- Job: ballast and standing surface in the hollow foot of a desk globe. It is hidden.
- Datum: the lower rim of the foot's skirt.
- The skirt is 107.2 mm across inside. A ledge in it, 8.7 mm above the datum, rests on this part close to the skirt wall.
- A felt pad is glued underneath, 0.5 mm below the datum.
- A screw on the foot's axis, its head about 44 mm above the datum, must stay within reach of a 4 mm hex key from below.
- Load: 60 N from a hand plus the globe's 5.5 N, acting up to 43.5 mm off the axis. The globe must not tip, so the flat that it stands on has to reach beyond that.
- Weight wanted: at least 140 g, as low as possible.
- Dry rooms; 20,000 a year.

A flat plate would give weight but nothing for the ledge to rest on. A shallow dish gives both from one blank: its floor is the ballast and its upturned rim the seat.

It is drawn once from 1.9 mm galvanised steel, which needs no finish where nobody sees it, and weighs 162 g. At 9.2 mm high it spans from the ledge to 0.5 mm below the skirt. Its 106.8 mm diameter leaves 0.2 mm a side for glue.

The outside bend is 4 mm, so the inside radius is 2.1 mm, more than one thickness, and the sheet draws without cracking. That bend also sets the standing edge at a radius of 49.4 mm, outside the 43.5 mm at which the hand load acts. An 8 mm hole in the middle lets the key through.

The part in CadQuery (millimetres):

```python
"""Bottom disc. Z = 0 is its underside, 0.5 mm below the lower rim of the foot's skirt."""

import cadquery as cq

DISC_D, DISC_T, DISC_BEND_R = 106.8, 1.9, 4
DISC_SEAT = 8.7  # above the base's rim
DISC_PROUD = 0.5  # keeps the base's cut edge off the felt
DISC_H = DISC_SEAT + DISC_PROUD
KEY_HOLE_D = 8  # lets a key reach the screw


def dish_form():
    """The bottom disc's outside as a solid."""
    return (
        cq.Workplane("XY")
        .circle(DISC_D / 2)
        .extrude(DISC_H)
        .faces("<Z")
        .edges()
        .fillet(DISC_BEND_R)
    )


pierced = True

dish = dish_form().faces(">Z").shell(-DISC_T)
if pierced:
    dish = dish.faces("<Z").workplane().hole(KEY_HOLE_D)

result = dish
```
